The foot of a levelling leg turns on a pin, in two tapered roller bearings set back to back. This part keeps their inner rings apart and so sets the preload.

- Pin: 15 mm diameter.
- Inner rings: 15 mm bore; nominal gap between them 46 mm. The real gap varies from foot to foot with the bearings and their seats.
- The foot's bore round the part is 22 mm. The part turns against it by up to 10° either way and must not touch.
- An M6 screw tightened to 8 N m, about 6.7 kN, clamps rings and part solid on the pin.
- The bearings want a light preload of about 500 N and no play.
- Damp air; no maintenance.
- Three legs a robot, 30 parts a year.

Bearings back to back tighten as their inner rings move together, so this length must be right to about 0.01 mm. No drawing tolerance achieves that, as every foot differs. I turn the sleeve from stainless bar with stock on both ends, then grind the faces parallel to the gap measured in its own foot, nominally 46 mm.

The outside is 20 mm, which clears the foot's bore by 1 mm all round. The bore is 15.5 mm, so the sleeve slips over the pin and only its faces locate it.

That leaves 125 mm² of section. The screw's 6.7 kN stresses it to 53 MPa, well below yield, and shortens it by 6,700 × 46 / (193,000 × 125) = 0.013 mm. This small shortening is the whole preload, so the screw can be tightened hard without crushing the bearings. The edges are broken by 0.3 mm, so no burr holds a ring off.

The part in CadQuery (millimetres):

```python
"""Pin spacer."""

import cadquery as cq

FOOT_CONE_W = 11
PIN_HEAD_D = 20
SPACER_BORE = 15.5
FOOT_W = 68

SPACER_HALF_L = FOOT_W / 2 - FOOT_CONE_W


def make_pin_spacer(stock=0):
    """stock: what the lathe leaves on each face for the grinder."""
    length, edge = 2 * (SPACER_HALF_L + stock), 0.3 + stock
    return (
        cq.Workplane("XY")
        .circle(PIN_HEAD_D / 2)
        .circle(SPACER_BORE / 2)
        .extrude(length / 2, both=True)
        .faces("|Z")
        .edges()
        .chamfer(edge)
    )


result = make_pin_spacer()
```
